Half the drives of an underwater vehicle need a right-handed propeller; 80 are wanted a year, with no money for tooling.

- Datum: the face of the retaining washer, 12 mm across, which seats on a shoulder of the shaft. Distances run toward the motor.
- Shaft: 8 mm stainless steel, with a cross pin 3 × 16 mm centred at 25.5 mm.
- The motor's nose begins at 32 mm.
- The propeller turns in a duct of 120 mm bore.
- Duty: 1.2 N m at 2,200 rpm standing still, for 120 N of thrust; 3,000 rpm under way; 2.4 N m at peak; both directions.
- Sea water with sand and weed. A crew must be able to change it on deck.

Without tooling, twisted blades are cheapest printed. PA12 powder needs no supports, and tumbling smooths the surface.

The diameter is 117 mm, which leaves 1.5 mm to the duct. Five blades with a pitch of 110 mm widen from about 24 mm at the hub to 44 mm at the tip, since a duct lets the tips work. They thin from about 3.5 to 2 mm. Each carries 24 N; at the hub that bends it with about 11 MPa, and 22 MPa at peak, under half of what PA12 bears.

The hub is 28 mm across and 28 mm long, and ends 4 mm short of the motor's nose. A slot open toward the motor drops over the cross pin, so the propeller pulls straight off. The slot is 4.4 mm deep, which leaves 0.4 mm of end play between its floor and the pin: at 4 mm they would touch, and a hub printed 0.3 mm long would keep the washer off its shoulder, so that the nut squeezes the nylon. Each half of the pin presses on the nylon with about 8 MPa at 1.2 N m and 17 MPa at peak. The bore is 8.1 mm, a sliding fit. Printed to that size it can come out 0.3 mm tight and not go on the shaft, so it is printed at 7.5 mm and reamed to 8.1 mm. The model shows it reamed; with SLIP at -0.5 it gives the shape to print.

The model, in build123d:

```python
"""Right propeller. z runs toward the motor; the retaining washer's face, the brief's datum, is at z = 14."""

from math import atan2, degrees
from build123d import *

SLIP = 0.1  # play of the reamed bore on the shaft; -0.5 gives the 7.5 bore for printing
NOZZLE_L = 64
PROP_D, BLADES, PROP_PITCH = 117, 5, 110
BLADE = [(11, 22, 3.6), (35, 38, 2.8), (60, 44, 2)]  # radius, chord, thickness
HUB_D, HUB_Z = 26, (14, 42)
SHAFT_D = 8
PIN_D, PIN_L, PIN_Z = 3, 16, 39.5
PIN_PLAY = 0.4  # between the slot's floor and the pin; a hub can be printed 0.3 long
MIN_Z = (Align.CENTER, Align.CENTER, Align.MIN)
CUT = Mode.SUBTRACT
X = Vector(1, 0, 0)
Y = Vector(0, 1, 0)


def outline(points, plane=Plane.XY):
    """A face through the points; a third number rounds that corner."""
    with BuildSketch() as sketch:
        with BuildLine():
            Polyline([p[:2] for p in points], close=True)
        make_face()
        for p in points:
            if len(p) > 2:
                fillet(sketch.vertices().sort_by_distance((p[0], p[1], 0))[0], p[2])
    return plane * sketch.sketch


def half_section(points):
    """The half section of a round piece, from (diameter, z) or (diameter, z, corner radius)."""
    return outline([(p[0] / 2, *p[1:]) for p in points], Plane.XZ)


hand = 1

middle = sum(HUB_Z) / 2
with BuildPart() as blade:
    for r, chord, thick in BLADE:
        with BuildSketch(Plane((r, 0, middle), x_dir=Y, z_dir=X)):
            SlotOverall(chord, thick, rotation=hand * degrees(atan2(PROP_PITCH, 6.283 * r)))
    loft()
    Cylinder(PROP_D / 2, NOZZLE_L, align=MIN_Z, mode=Mode.INTERSECT)
with BuildPart() as prop:
    revolve(half_section([(0, HUB_Z[0]), (HUB_D + 2, HUB_Z[0], 3), (HUB_D + 2, HUB_Z[1]), (0, HUB_Z[1])]), Axis.Z)
    with PolarLocations(0, BLADES):
        add(blade.part)
    Hole((SHAFT_D + SLIP) / 2)
    with Locations((0, 0, PIN_Z - PIN_D / 2 - PIN_PLAY)):
        Box(PIN_L + 2, PIN_D + 0.3, 2 * PIN_D, align=MIN_Z, mode=CUT)  # slot for the drive pin

result = prop.part
```
